- Number needed: 3,000 a year.
- Job: close the front of a 12 mm air cylinder, guide and seal its rod, and stop the piston.
- Datum: housing front face, depths inward.
- Housing: 13.3 mm seat with its floor at 7.6 mm, then a 12.6 mm chamber to 15 mm. Air enters the chamber from one side at 11.4 mm and must get round the cap.
- Retaining ring: inner face at 3.0 mm.
- O-ring 10.5 × 1.5 mm, to lie deeper than 4.35 mm.
- Rod: 5.96 mm, in a sintered bush 6 × 8 × 6 mm and a rod lip seal with wiper 6 × 9.2 × 2.6 mm, which holds the air in and keeps dirt out.
- Piston cushion: 11.2 mm across, lands at 13.9 mm.
- Outward load at a stop: about 463 N. Proof pressure 15 bar.

Rod bush and rod seal must share one axis, so body, bush seat and seal groove are turned in one chucking from 6061-T6 bar, then anodised.

The cap is 10.9 mm long, from the retaining ring to the piston's stop. Its 13.25 mm body fills the seat for 4.4 mm. The rest is an 11.2 mm spigot, which leaves 0.7 mm all round for air in the 12.6 mm chamber.

The bush goes in from the pressure side. Its seat is 6.2 mm deep, so a 6 mm bush pressed flush stays off the floor. The rod seal sits near the outside behind a 0.8 mm lip, with its wiper in the 7.2 mm mouth.

The O-ring groove lies around the rod seal's groove, which saves length. The wall between them is (10.9 − 9.2) / 2 = 0.85 mm.

The part in FreeCAD (millimetres):

```python
"""Front cap.

z = 0 is the piston's stop, 13.9 inside the housing's front face; z points outward, to the retaining ring.
"""

import FreeCAD as App
import Part
from FreeCAD import Vector

STROKE = 100
LENGTH = 136
RING_DEPTH = 2
SEAT_D, SEAT_DEPTH = 13.3, 7.6  # stepped down, so that the cap's O-ring passes the mouth and the groove's edges unsqueezed
CAP_PLAY, CAP_END_PLAY, CAP_CHAMFER = 0.05, 0.2, 0.3
CAP_EDGE = 0.1  # the body's edges are only broken: it bears on the seat's floor and on the retaining ring
CAP_GROOVE_D, CAP_GROOVE_W, CAP_GROOVE_AT = 10.9, 2, 2.5  # its middle lies this far from the outer face, past the lead-in
SPIGOT_D, REAR_SPIGOT_L = 11.2, 0.5  # the piston's stop
BUSH_D = 8
BUSH_CHAMFER = 0.3
BUSH_SEAT_L = 6.2  # the bush is pressed flush, and stays off the floor
CAP_BORE, CAP_MOUTH, CAP_LIP = 6.4, 7.2, 0.8
ROD_SEAL_D = 9.2
ROD_SEAL_GROOVE_W = 3
RING_T = 1
PISTON_LAND = 0.8
NECK_L = 0.9
BEAD_L = 0.5
SEAL_GROOVE_W = 1.85
WEAR_RING_W = 2
MAGNET_W = 2
MAGNET_PLAY = 0.15
HOLDER_FLANGE = 1.2
GROOVE_PLAY = 0.2
CUSHION_L = 2.2
CAP_D = SEAT_D - CAP_PLAY
CAP_SUNK = RING_DEPTH + RING_T
CAP_BODY = SEAT_DEPTH - CAP_END_PLAY - CAP_SUNK
REAR_CAP_L = CAP_BODY + REAR_SPIGOT_L
HUB_L = NECK_L + BEAD_L
MAGNET_AT = HUB_L + HOLDER_FLANGE
HOLDER_L = MAGNET_AT + MAGNET_W + MAGNET_PLAY
WEAR_GROOVE_W = WEAR_RING_W + GROOVE_PLAY
PISTON_BODY = 3 * PISTON_LAND + SEAL_GROOVE_W + WEAR_GROOVE_W
REAR_STOP = CAP_SUNK + REAR_CAP_L
HOLDER_Y = REAR_STOP + CUSHION_L - HUB_L
PISTON_Y = HOLDER_Y + HOLDER_L
FRONT_STOP = PISTON_Y + PISTON_BODY + CUSHION_L + STROKE
FRONT_CAP_L = LENGTH - CAP_SUNK - FRONT_STOP
ROD_SEAL_AT = FRONT_CAP_L - CAP_LIP - ROD_SEAL_GROOVE_W


def half_section(points):
    """The half section of a round feature, from (diameter, z) corners."""
    corners = [Vector(d / 2, 0, z) for d, z in points]
    return Part.Face(Part.makePolygon(corners + corners[:1]))


def cap_outline(length):
    # The cap before it is bored: stop face at z = 0, spigot, body and O-ring groove
    shoulder = length - CAP_BODY
    groove = length - CAP_GROOVE_AT
    return [(CAP_D - 2 * CAP_EDGE, length), (CAP_D, length - CAP_EDGE),
            (CAP_D, groove + CAP_GROOVE_W / 2), (CAP_GROOVE_D, groove + CAP_GROOVE_W / 2),
            (CAP_GROOVE_D, groove - CAP_GROOVE_W / 2), (CAP_D, groove - CAP_GROOVE_W / 2),
            (CAP_D, shoulder + CAP_EDGE), (CAP_D - 2 * CAP_EDGE, shoulder),
            (SPIGOT_D, shoulder), (SPIGOT_D, CAP_CHAMFER), (SPIGOT_D - 2 * CAP_CHAMFER, 0)]


# Carries the rod bush and the rod seal
lip = FRONT_CAP_L - CAP_LIP
bore = [(BUSH_D + 2 * BUSH_CHAMFER, 0), (BUSH_D, BUSH_CHAMFER), (BUSH_D, BUSH_SEAT_L), (CAP_BORE, BUSH_SEAT_L),
        (CAP_BORE, ROD_SEAL_AT), (ROD_SEAL_D, ROD_SEAL_AT), (ROD_SEAL_D, lip), (CAP_MOUTH, lip),
        (CAP_MOUTH, FRONT_CAP_L - CAP_CHAMFER), (CAP_MOUTH + 2 * CAP_CHAMFER, FRONT_CAP_L)]
cap = half_section(bore + cap_outline(FRONT_CAP_L)).revolve(Vector(0, 0, 0), Vector(0, 0, 1), 360)

result = cap
Part.show(result)
```
